We need the output flange of a leg joint's strain wave gear: it takes the torque from the flexspline, runs in the joint's bearing and drives the next limb. Fifty a year, ten to a robot.

Heights are from the limb's face, toward the gear.
- Limb: 10 mm H7 bore, four M3 screws on a 24 mm circle, two 3 mm pins on an 18.5 mm circle. The pins lie opposite each other, and the screws 60° to each side of them.
- A fixed ring of 34 mm bore surrounds the space from 0.5 to 5 mm.
- Crossed roller bearing, 30 x 41 x 5 mm, from 5 to 10 mm. Its inner ring turns with the hub.
- A steel disc, 2.5 mm thick with an 11.2 mm bore, lies on that ring.
- The flexspline's boss lies on the disc, with an 11 mm bore and six M4 screws evenly spaced on a 17 mm circle, the nearest 30° from the pins. The same two pins run through boss and disc.

Torque is 14 N m lasting and 25.5 N m at peak. Robot mass matters. The gear is greased, and the robot works indoors.

All mating faces share one axis, so the hub is turned from bar and then drilled.

The pins carry the torque. At the peak each takes 25.5 / 0.0185 = 1.4 kN. The load enters the hole's wall near the gear and leaves it near the limb, so only about half of the 10 mm bears each way. On 3 × 5 mm that is 92 MPa, which 6061-T6, with a yield strength of 276 MPa, still bears. Steel would add about 37 g a hub, or 0.37 kg a robot.

The bearing's journal is 30.01 mm, a light press fit. It is 0.03 mm shorter than the bearing is wide, so the steel disc lands on the inner ring first and clamps it. Below it a 33 mm flange, 5 mm thick, supports the ring and clears the fixed ring by 0.5 mm all round.

A 10.98 mm spigot reaches through the disc and centres the flexspline. A 9.98 mm pilot, 2 mm long, centres the limb.

The six M4 threads, four M3 threads and two pin holes are set at different angles, so that metal remains between them. The threads use the full 10 mm of the hub.

The model, in CadQuery:

```python
"""Leg output hub. The limb's face is at z = -41, and z points to the gear."""

import math
import cadquery as cq

LEAD, PIN_LEAD = 0.4, 0.2  # lead-in chamfers; at the pins of a hub
EDGE = 0.3
PLAY = 0.02  # a spigot is so much smaller than its H7 bore
NIP = 0.01
LONG, DISC, RING_WIDE, OUT = 28.5, 2.5, 5, 41
BOSS_BORE, RING_BORE, FLANGE, PILOT = 11, 30, 33, 10
CUP_SCREW, BOSS_CIRCLE = 4, 17
SCREW, OUT_CIRCLE = 3, 24
PIN, PIN_CIRCLE = 3, 18.5
RING_PINCH = 0.03  # a hub's journal is faced so much shorter than its own bearing is wide, so that the clamp disc pinches the inner ring
PILOT_LONG, HUB_TAP = 2, 10  # the threads run right through the hub
OUT_ANGLES, PIN_ANGLES = (60, 120, 240, 300), (0, 180)  # four screws hold a link on its hub; two spring pins run through flexspline, disc, hub and link, and carry the torque
CUP_ANGLE = 30  # the first of the six screws of a flexspline


def around(circle, angles):
    return [(circle / 2 * math.cos(math.radians(a)), circle / 2 * math.sin(math.radians(a))) for a in angles]


def disc(d, low, high):
    return cq.Workplane("XY", origin=(0, 0, low)).circle(d / 2).extrude(high - low)


bottom = -LONG
ring_top = bottom - DISC
ring_low = ring_top - RING_WIDE
face = ring_top - RING_PINCH

spigot = disc(BOSS_BORE - PLAY, face, bottom + 1.5).faces(">Z").edges().chamfer(EDGE)
journal = disc(RING_BORE + NIP, ring_low, face).faces(">Z").edges().chamfer(LEAD)
flange = disc(FLANGE, -OUT, ring_low).faces("<Z").edges().chamfer(EDGE)
pilot = disc(PILOT - PLAY, -OUT - PILOT_LONG, -OUT).faces("<Z").edges().chamfer(LEAD)

result = (
    flange.union(journal).union(spigot).union(pilot)
    .copyWorkplane(cq.Workplane("XY", origin=(0, 0, -OUT)))
    # spring pins, with a lead-in at the limb's face
    .pushPoints(around(PIN_CIRCLE, PIN_ANGLES)).circle(PIN / 2).cutBlind(OUT + ring_top)
    .edges("%CIRCLE").filter(lambda e: e.radius() < PIN and e.Center().z < ring_low)
    .chamfer(PIN_LEAD)
    # threads for the flexspline and for the link
    .copyWorkplane(cq.Workplane("XY", origin=(0, 0, -OUT)))
    .pushPoints(around(BOSS_CIRCLE, range(CUP_ANGLE, 360, 60))).circle(CUP_SCREW / 2).cutBlind(HUB_TAP)
    .pushPoints(around(OUT_CIRCLE, OUT_ANGLES)).circle(SCREW / 2).cutBlind(HUB_TAP)
)
```
